The fuse box of a battery cart is opened from the side for service. Its lid has to keep out dust and splashed water, and let the isolator's handle be worked from outside.

Measured from the middle of the box's opening:
- The opening is 496 x 166 mm, in a flat welded rim.
- The rim has ten M5 threads on a rectangle of 524 x 200: four along each long side, one in the middle of each short side.
- A 3 mm foam gasket lies on the rim, with 2 mm steel spacers round the screws.
- The isolator's round neck, 40 in diameter, comes through 20 toward the control end and 40 up. A foam ring round it seals against the lid's inside.
- The lid is taken off through a gap in the cart's skirt, 562 wide, whose top edge is 115 up.

30 a year.

At thirty a year a flat lid is the cheapest thing that seals: one laser cut in 2 mm DC01, then powder coat. The spacers stop it when the gasket is squeezed from 3 to 2 mm, so it needs no bent edge to protect the foam.

The outline is 542 x 218 mm, 9 mm beyond the screws' lines, with 8 mm corners. It leaves 10 mm at each side of the skirt's gap and 6 above. It weighs under 2 kg, so one person can hold it while starting the screws.

The screw holes are 6.4 mm for M5. The 0.7 mm all round lets all ten screws start in a rim that welding has moved. The isolator's hole is 42 mm, 1 mm clear of the neck, and the foam ring closes that gap.

The part in CadQuery (millimetres):

```python
"""Fuse box cover. The origin is in the middle of the sheet, over the middle of the box's opening; x runs away from the control end, y downward and z out of the box."""

import cadquery as cq

SHEET = 2
GLAND_WALL, COVER_RIM = 3, 18  # of the fuse box: its end walls' thickness, and how far the rim stands out beyond the walls
SPACER = (6.4, 12, 2)
STUD_PITCH = 80
FUSE_BOX_L = 500
FUSE_BOX_W = 182
FUSE_RIM = (FUSE_BOX_L + 2 * (GLAND_WALL + COVER_RIM), FUSE_BOX_W + 2 * COVER_RIM, 4)  # length, height, screws along it
BUS_CORNER = (-60, STUD_PITCH / 2)
FUSES = {"Main fuse": (100, -BUS_CORNER[1]), "Isolator": (-20, -BUS_CORNER[1]), "Charge diode": (100, BUS_CORNER[1]), "Charge fuse": (-20, BUS_CORNER[1]),
         "Control fuse": (-180, BUS_CORNER[1])}
ISOLATOR_NECK = 40


def rim_plate(rim, thick, hole):
    length, height, columns = rim
    across, up = length - COVER_RIM, height - COVER_RIM
    return (
        cq.Workplane("XY")
        .box(length, height, thick)
        .edges("|Z").fillet(8)
        .faces(">Z").workplane(origin=(0, 0, 0))
        .rarray(across / (columns - 1), up, columns, 2).hole(hole)
        .rarray(across, 1, 2, 1).hole(hole)
    )


cover = (
    rim_plate(FUSE_RIM, SHEET, SPACER[0])
    .pushPoints([FUSES["Isolator"]]).hole(ISOLATOR_NECK + 2)
)

result = cover
```
